- On each lifting arm, a hydraulic cylinder's foot turns on a pin that sticks out sideways from the arm. This part carries the plate that holds the pin's free end.
- Datum: pin axis, and the arm's side face. Distances run outward from that face.
- Welded to the face and to a 100 mm tube round the pin, which stands out 17 mm.
- Cylinder eye: 80 mm diameter, from 35 to 95 mm.
- End plate: 15 mm thick, from 97 to 112 mm, cut to suit this part.
- Cylinder body: 90 mm diameter, beginning 41 mm from the pin axis. It swings up to 8.6° from its middle line.
- Load: the cylinder pushes with 103 kN. About 52 kN of it reaches the end plate, along the cylinder.
- Mud and falling stones.
- 300 a year.

The end plate needs a stiff bracket round the eye, open where the cylinder leaves it. A closed tube would block the cylinder, and two loose ribs would need more fitting. I bend one U from 10 mm S355 plate, 97 mm long, to reach from the arm's face to the end plate.

Inside it is 100.3 mm wide, so it slips over the 100 mm tube and leaves 10 mm round the eye. The bends have 44 mm inside radius, close to the tube's own curve, which keeps the weld gap small.

The legs stop 30 mm past the pin's axis. At 8.6° of swing, the corner of the cylinder's body comes 50.6 mm out at 33.8 mm along, so longer legs would be struck.

52 kN at the end plate's middle, 104.5 mm from the arm, bends the U with 5.4 kNm. Its section modulus at the legs' edges is about 33 cm³, which gives 165 MPa.

The part in CadQuery (millimetres):

```python
"""Knee hood."""

import cadquery as cq

LEG_IN = 437
KNEE_TUBE_D, HOOD_T, HOOD_R, HOOD_LEG = 100, 10, 44, 30  # a hood round the tube carries the inner ear of the tilt cylinder's foot
EAR_T, EAR_XS = 15, (325, 420, 543)


def make_knee_hood():
    r = (KNEE_TUBE_D + HOOD_T) / 2 + 0.15
    length = LEG_IN - EAR_XS[0] - EAR_T
    outer, inner = r + HOOD_T / 2, r - HOOD_T / 2
    hollow = (
        cq.Workplane("XY", origin=(-inner, 0, 0))
        .box(inner + HOOD_LEG, 2 * inner, length, centered=(False, True, False))
        .edges("|Z and <X")
        .fillet(HOOD_R)
    )
    return (  # open toward +x, along the cylinder
        cq.Workplane("XY", origin=(-outer, 0, 0))
        .box(outer + HOOD_LEG, 2 * outer, length, centered=(False, True, False))
        .edges("|Z and <X")
        .fillet(HOOD_R + HOOD_T)
        .cut(hollow)
    )


result = make_knee_hood()
```
